Design the closure of a 5 L glass media bottle. All depths are below the glass rim, on the neck's axis.

- Thread on the glass: GL45, 45 x 4 mm, right hand, one start, from 7.5 to 19.5 mm deep.
- Bore: 30 mm from 2.5 mm down, flaring to 31.2 mm at the rim. The rim is flat between 32 and 36.6 mm diameter.
- A pouring ring surrounds the rim: 37.2 mm inside at rim level, 41.3 mm outside, standing 1 mm above it. Clear it, but keep it from riding up.
- A glass collar, 47.5 mm across, has its top 26 mm deep.
- Tight upside down under 0.03 bar, down to 0 °C.
- Turned by gloved hand with 2.5 N m at most.
- In steam at 121 °C it must vent when one turn loose, yet stay on.
- Bears ethanol and bleach; is washed without being taken apart.
- 5,000 a year, in a mould shared with smaller bottles.

With nothing to take apart, the cap seals with its own material: polypropylene, which bears the steam and flexes. A plug lip under the ceiling, 0.7 mm thick at its root, is 30.5 mm across and so presses 0.25 mm a side into the bore. Its tip reaches 3.5 mm below the rim; one turn lifts it 4 mm, which opens the vent while 7 mm of thread still holds.

A seat 1.5 mm high and 0.8 mm wide lands on the flat rim as the stop. It holds the ceiling 0.5 mm above the pouring ring, close enough to keep the ring down. The skirt ends 4 mm above the collar.

Thirty-six ribs, 0.9 mm proud, give a wet glove its grip above a 52.5 mm band.

For injection moulding, the gate sits in a 0.4 mm deep dimple on top. The 45 mm threaded bore runs right up to the ceiling so the core can unscrew, and the outside has 1° of draft.

The model, in CadQuery:

```python
"""Cap, on the neck's axis, measured upwards from its mouth, which lies 22 mm below the glass rim when closed."""

import math
import cadquery as cq

THREAD_D = 45
BORE = 30
CAP_H, CAP_D, CAP_EDGE, DRAFT = 25.5, 49, 0.6, 1
BAND_D, BAND_H = 52.5, 5.5
RIBS, RIB_R, RIB_H = 36, 1.3, 0.9
CAP_TOP, CAP_MOUTH_D, ROOT_R = 2, 47, 0.4
SEAT_D, SEAT_W, SEAT_H = 34.5, 0.8, 1.5  # lands on the glass rim: the stop and the second seal
SEAL_PRESS, SEAL_H, SEAL_LEAD = 0.25, 4.2, 0.8  # plug lip: squeeze a side in the bore, depth of its crest under the ceiling, lead-in
SEAL_ROOT, SEAL_WALL, SEAL_TIP = 0.7, 0.55, 0.35  # its thickness at root, crest and tip
DIMPLE_D, DIMPLE_H = 5, 0.4  # sinks the gate mark
CEILING = CAP_H - CAP_TOP
CAP_THREAD = (3.5, CEILING)  # runs out at the ceiling, so that the core unscrews
bore_r, thread_r = BORE / 2, THREAD_D / 2
lean = (CAP_H - BAND_H) * math.tan(math.radians(DRAFT))
CAP_OUTSIDE = [
    (0, 0), (BAND_D / 2, 0), (BAND_D / 2 - 0.1, BAND_H, 0.5), (CAP_D / 2, BAND_H),
    (CAP_D / 2 - lean, CAP_H, CAP_EDGE), (DIMPLE_D / 2, CAP_H), (DIMPLE_D / 2 - 1, CAP_H - DIMPLE_H), (0, CAP_H - DIMPLE_H),
]
RIB = [(0, 0), (RIB_R, 0), (RIB_R, CAP_H - BAND_H + 0.8, RIB_R - 0.2), (0, CAP_H - BAND_H + 0.8)]
seal_r, seat_in, seat_out = bore_r + SEAL_PRESS, (SEAT_D - SEAT_W) / 2, (SEAT_D + SEAT_W) / 2
seal_z, tip_z = CEILING - SEAL_H, CEILING - SEAL_H - SEAL_LEAD
CAP_ROOM = [
    (0, 0), (CAP_MOUTH_D / 2 + 0.5, 0), (CAP_MOUTH_D / 2, CAP_THREAD[0] - 1),  # mouth
    (thread_r, CAP_THREAD[0]), (thread_r, CEILING, 2 * ROOT_R),  # thread
    (seat_out + 0.1, CEILING, ROOT_R), (seat_out, CEILING - SEAT_H), (seat_in, CEILING - SEAT_H), (seat_in - 0.1, CEILING, ROOT_R),  # seat
    (seal_r + 0.05, CEILING, ROOT_R), (seal_r, seal_z, 1), (seal_r - SEAL_WALL + SEAL_TIP, tip_z),  # plug lip
    (seal_r - SEAL_WALL, tip_z), (seal_r + 0.05 - SEAL_ROOT, CEILING, ROOT_R), (0, CEILING),
]


def revolved(section):
    """The solid that a half section sweeps about Z."""
    outline = cq.Wire.makePolygon([cq.Vector(*corner[:2]) for corner in section], close=True)
    sketch = cq.Sketch().face(outline)
    for r, z, radius in (corner for corner in section if len(corner) == 3):
        sketch.reset().vertices(cq.selectors.NearestToPointSelector((r, z, 0))).fillet(radius)
    return cq.Workplane("XZ").placeSketch(sketch.reset()).revolve(360, (0, 0, 0), (0, 1, 0))


rib = (
    revolved(RIB)
    .rotate((0, 0, 0), (0, 1, 0), -DRAFT)
    .translate((CAP_D / 2 + RIB_H - RIB_R, 0, BAND_H - 1))
)
ribs = cq.Workplane("XY").newObject(
    [rib.val().rotate(cq.Vector(0, 0, 0), cq.Vector(0, 0, 1), i * 360 / RIBS) for i in range(RIBS)]
)
cap = revolved(CAP_OUTSIDE).union(ribs).cut(revolved(CAP_ROOM))

result = cap
```
